Two wheels drive a 650 g desk robot at 60 rpm, and each needs a quiet tread that grips a smooth desk without marking it. The rim is 31 in diameter and runs 7 mm inward from a 33 mm flange on its outer side. The axle is 18 above the desk, which fixes the rolling diameter. The wheel turns in an arch 37.6 in diameter that reaches 8 inward and 2 outward of the flange's inner face. Each wheel carries 2 N, and up to 20 N when the robot is set down hard. The tread must not creep on the rim under full grip. That makes 60,000 a year.

Grip on a smooth desk asks for a soft material, and TPE moulds as quickly as the hard parts do. The outside must be 36 on the wheel, twice the axle's height, which leaves 0.8 to the arch. The stretch onto the rim adds about 0.8, so I mould it at 35.2 at the crown. Moulded at 36 it would come to about 36.8 on the wheel: the axle would stand 0.4 too high and the arch would be left only 0.4.

I hold it by stretch alone. The bore is 30.07, 3 percent under the rim, and narrows a little toward the inner edge. With TPE of about 5 MPa stiffness and a section near 16.5 mm², the hoop pulls with 2.5 N and presses on the rim with 16 N in all. At a friction of 0.5 that holds 0.12 N m, while the desk can ask only about 0.03.

The tread is 7 wide and butts against the flange. Its crown falls 0.7 in radius to each edge, so the robot turns on the spot on a narrow contact. The crown's highest line is also where the mould parts.

CAD program (build123d, mm):

```python
"""Tyre, about the wheel's axis. z points outward, and the flange's inner face lies at z = 5."""

from build123d import *

WHEEL_D = 36
WHEEL_W = 8
TRACK = 68
RIM_D = 31
MOTOR_X = 32
WHEEL_IN, WHEEL_OUT = (TRACK - WHEEL_W) / 2 - MOTOR_X, (TRACK + WHEEL_W) / 2 - MOTOR_X  # along the motor's shaft

bore = 0.97 * RIM_D / 2  # stretched onto the rim
crown = WHEEL_D / 2 - 0.4  # as moulded; the stretch brings it to WHEEL_D / 2
with BuildPart() as tyre:
    with BuildSketch(Plane.XZ):
        with BuildLine():
            Polyline((crown - 0.7, WHEEL_IN), (bore - 0.08, WHEEL_IN), (bore, WHEEL_OUT - 1), (crown - 0.7, WHEEL_OUT - 1))
            ThreePointArc((crown - 0.7, WHEEL_OUT - 1), (crown, (WHEEL_IN + WHEEL_OUT - 1) / 2), (crown - 0.7, WHEEL_IN))
        make_face()
    revolve(axis=Axis.Z)

result = tyre.part
```
